Cables pass through the hollow swing axis of a hanging robot, and this part keeps them apart from the gear grease around it. It stands in the base, in a 100 H7 bore that runs 29 mm down from the floor of the reducer's pocket. Above that floor, the turning parts around it have bores of 108 mm up to 155 mm and 106 mm up to 211 mm. A 100 mm lip seal in the turning table then runs on it from 213 to 225 mm. Past the seal, the table's own bore is 104 mm. Each end takes a plastic liner with a 90.1 mm spigot, 20 mm long, pressed in. The liner's 99 mm collar stays outside, and its 2 mm bevel leads the seal's lip onto the tube when the table is fitted. The table turns half a turn each way at up to 100°/s. Yearly need: 400.

Drawn tube of 101.6 × 88.9 mm in C45 already has nearly the right size, so only its ends are turned and bored. It clears the 106 mm bore by 2.2 mm all round.

The lower end is turned to 99.94 mm for the base's bore. The full diameter left above it starts with a 0.8 mm bevel, which stops on the bore's upper edge. I bond this seat with retaining compound, which holds the tube and also closes the joint to grease. The upper end is turned to 100 mm for the seal and reaches 9 mm past it. At 100°/s the lip slides at only 0.09 m/s, so the steel stays unhardened. Both ends are bored to 90 mm, 22 mm deep, for the liners.

CAD program (build123d, mm):

```python
"""Cable tube, drawn as if the robot stood on the floor. z = 0 is the base's mounting face, and the floor of the reducer's pocket lies at z = 170."""

import math
from collections import namedtuple
from build123d import *

X, Y, Z = (1, 0, 0), (0, 1, 0), (0, 0, 1)
NZ = (0, 0, -1)
Seat = namedtuple("Seat", "name at way d depth island lead", defaults=(0, False))  # round face, recess or bore; island: a spigot left standing; lead: its chamfer, in LEADs
Flat = namedtuple("Flat", "name at way across along depth")  # oblong face
Lobed = namedtuple("Lobed", "name at way lobes depth")  # a polygon shaft end
Holes = namedtuple("Holes", "name at way d depth tapped through sunk fine", defaults=(False, False, 0, 0))  # sunk: depth of the counterbore; fine: pitch of a fine thread
Turned = namedtuple("Turned", "start outside inside tapped foot nose leads mouths relief", defaults=((), None, None, False, (), (), ()))
DRAFT = 1
LEAD, EDGE = 1, 0.5  # lead-in of seats; chamfer of turned edges
SLIDE = 0.012
BOND = 0.06
MILL_R = 8  # corner of a milled pocket
PITCH = {4: 0.7, 5: 0.8, 6: 1, 8: 1.25, 10: 1.5, 12: 1.75, 16: 2, 20: 2.5}
TAP_DRILL = {4: 3.3, 5: 4.2, 6: 5, 8: 6.8, 10: 8.5, 12: 10.2, 16: 14, 20: 17.5}
COUNTERBORE = {5.5: 10, 6.6: 11, 9: 15, 11: 17.5, 13.5: 20, 17.5: 26, 22: 33}
J1_SEAT_Z = 170
TUBE_D, TUBE_Z = 100, 141  # cable tube
CABLE_TUBE = Turned(TUBE_Z, [(TUBE_D - BOND, J1_SEAT_Z), (101.6, 372), (TUBE_D, 404)], [(90, TUBE_Z + 22), (88.9, 382), (90, 404)])


def facing(at, way):
    """The plane through a point whose normal is one of the axes."""
    return Plane(origin=at, x_dir=Y if way[0] else X, z_dir=way)


def polar(r, angle):
    return r * math.cos(math.radians(angle)), r * math.sin(math.radians(angle))


def belt(*lobes, inset=0):
    """The outline that runs anticlockwise round circles (u, v, radius); a negative radius is a hollow corner."""
    lobes = [(Vector(u, v), r - inset) for u, v, r in lobes]
    runs, edges = [], []
    for (a, ra), (b, rb) in zip(lobes, lobes[1:] + lobes[:1]):
        along, lean = (b - a).normalized(), (ra - rb) / (b - a).length
        out = along * lean + Vector(along.Y, -along.X) * math.sqrt(1 - lean * lean)
        runs.append((a + out * ra, b + out * rb))
    for (p, q), (following, _) in zip(runs, runs[1:] + runs[:1]):
        edges.append(Edge.make_line(p, q))
        if (following - q).length > 1e-6:
            edges.append(Edge.make_tangent_arc(q, q - p, following))
    return Face(Wire(edges))


def rounded(*corners):
    """A polygon (u, v, corner radius), anticlockwise."""
    lobes = []
    for k, (u, v, r) in enumerate(corners):
        here = Vector(u, v)
        back, ahead = ((Vector(*corners[(k + s) % len(corners)][:2]) - here).normalized() for s in (-1, 1))
        centre = here + (back + ahead) * (r / abs(ahead.cross(back).Z))
        lobes.append((centre.X, centre.Y, math.copysign(r, ahead.cross(back).Z)))
    return belt(*lobes)


def oblong(u0, u1, v0, v1, r):
    return rounded((u0, v0, r), (u1, v0, r), (u1, v1, r), (u0, v1, r))


def disc(u, v, r):
    return Face(Wire.make_circle(r, Plane((u, v, 0))))


def polygon(lobes, grow=0):
    """Three lobes of constant width, one of them on +x. Each centre carries a crest, and the flank opposite."""
    centre, crest = 2 * lobes.rise / (2 - math.sqrt(3)), lobes.d / 2 + lobes.rise
    arcs = [(Vector(*polar(centre * (-1) ** k, 60 * k)), grow + (lobes.d - crest + centre if k % 2 else crest - centre), 60 * k) for k in range(6)]
    return Face(Wire([Edge.make_three_point_arc(*[at + Vector(*polar(r, towards + a)) for a in (-30, 0, 30)]) for at, r, towards in arcs]))


def laid(face, axis, level):
    """An outline across an axis: (u, v) is (y, z) across X, (x, z) across Y and (x, y) across Z."""
    return Pos(Vector(axis) * level) * ({X: Plane.YZ, Y: Plane.XZ, Z: Plane.XY}[axis] * face)


def slab(face, axis, start, end, edge=0, draft=DRAFT):
    """An outline drawn out from start to end, with draft and a rounded far edge."""
    way = Vector(axis) * math.copysign(1, end - start)
    face = laid(face, axis, start)
    with BuildPart() as body:
        extrude(face if face.normal_at().dot(way) > 0 else -face, abs(end - start), dir=way, taper=draft)
        if edge:
            fillet(body.faces().sort_by(Axis((0, 0, 0), way))[-1].edges(), edge)
    return body.part


def prism(face, axis, start, end):
    return slab(face, axis, start, end, draft=0)


def spun(corners, axis=Z, at=(0, 0, 0)):
    """A body of revolution from its half section (radius, height, corner radius)."""
    with BuildPart() as body:
        revolve(Plane.XZ * rounded(*[(*c, 0)[:3] for c in corners]), Axis.Z)
    return Location(facing(at, axis)) * Rot(0, 0, 37) * body.part


def rod(d, axis, start, end, u=0, v=0):
    return prism(disc(u, v, d / 2), axis, start, end)


def pitch_of(holes):
    return holes.fine or PITCH[holes.d]


def tap_drill(holes):
    return holes.d - holes.fine if holes.fine else TAP_DRILL[holes.d]


def is_reamed(f):
    return isinstance(f, Holes) and "H7" in f.name


def under_ream(d):
    """The drill that goes before a reamer."""
    return round(d) - (0.3 if d < 13 else 0.5)


def drill_size(holes):
    return tap_drill(holes) if holes.tapped else under_ream(holes.d) if is_reamed(holes) else holes.d


def drill_depth(holes):
    """A blind hole is drilled two pitches past its thread, or a little past the reamer."""
    return holes.depth if holes.through else holes.depth + (2 * pitch_of(holes) if holes.tapped else 2 * is_reamed(holes))


def cutter(f):
    """What a feature takes away, about its own origin."""
    if isinstance(f, Flat):
        return prism(oblong(-f.across / 2, f.across / 2, -f.along / 2, f.along / 2, MILL_R), Z, 0, f.depth)
    if isinstance(f, Lobed):
        return rod(2 * f.lobes.d, Z, 0, f.depth) - prism(polygon(f.lobes, -SLIDE / 2), Z, 0, f.depth)
    r = f.d / 2
    if isinstance(f, Holes):
        core, deep, point = drill_size(f) / 2, drill_depth(f), 0.364 if is_reamed(f) else 0.6
        tip = [(0, -deep)] if f.through else [(0, -deep - point * core), *([(core, -deep), (core, -f.depth)] if core < r else [])]
        mouth = [(r, -f.sunk), (COUNTERBORE[f.d] / 2, -f.sunk), (COUNTERBORE[f.d] / 2, 0)] if f.sunk else [(r, 0)]
        return spun([*tip, (r, -f.depth), *mouth, (0, 0)])
    hub, lead = f.island / 2, isinstance(f, Seat) and f.lead * LEAD
    outer = [(r, f.depth - lead), (r + lead, f.depth)] if lead and not hub else [(r, f.depth)]
    inner = [(hub - lead, f.depth), (hub, f.depth - lead)] if lead and hub else [(hub, f.depth)]
    return spun([(hub, 0), (r, 0), *outer, *inner])


def machine(features):
    """Cuts the features into the part that is being built."""
    for f in features:
        tool = cutter(f)
        add([Location(facing(p, f.way)) * tool for p in f.at], mode=Mode.SUBTRACT)


def cut(*bodies):
    for body in bodies:
        add(body, mode=Mode.SUBTRACT)


def steps(start, sizes):
    """(diameter, from, to) of each step."""
    return [(d, a, b) for (d, b), a in zip(sizes, [start] + [z for _, z in sizes])]


def contour(start, sizes, side, ends=()):
    """The points (r, z) of an outside (side 1) or a bore (side -1), with every standing edge chamfered."""
    points, rows = [], steps(start, sizes)
    for k, (d, a, b) in enumerate(rows):
        drilled_hole = side < 0 and d < 24
        drops = [EDGE if n in (-1, len(rows)) else 0 if drilled_hole else side * (d - rows[n][0]) / 2 for n in (k - 1, k + 1)]
        first, last = (0 if drop <= 0 or not d else EDGE if drop >= 2 * EDGE else drop for drop in drops)
        if ends and d:
            first, last = first if k else ends[0], last if k + 1 < len(rows) else ends[1]
        points += [(d / 2 - side * first, a), (d / 2, a + first), (d / 2, b - last), (d / 2 - side * last, b)]
    return [p for p, q in zip(points, [(-1, 0)] + points) if math.dist(p, q) > 1e-6]


def outside_contour(sizes):
    points = contour(sizes.start, sizes.outside, 1, sizes.leads)
    return points[:1] + points[4:] if sizes.nose else points


def end_holes(sizes):
    ends = ((sizes.tapped, sizes.outside[-1][1], Z), (sizes.foot, sizes.start, NZ))
    return [Holes("end screw", [(0, 0, z)], way, *thread, True) for thread, z, way in ends if thread]


sizes = CABLE_TUBE

end = sizes.outside[-1][1]
with BuildPart() as piece:
    with BuildSketch(Plane.XZ):
        Polygon(*outside_contour(sizes), *contour(sizes.start, sizes.inside or [(0, end)], -1, sizes.mouths)[::-1], align=None)
    revolve(axis=Axis.Z)
    if sizes.relief:
        cut(rod(sizes.relief[0], Z, *sizes.relief[1:]))
    machine(end_holes(sizes))

result = piece.part
```
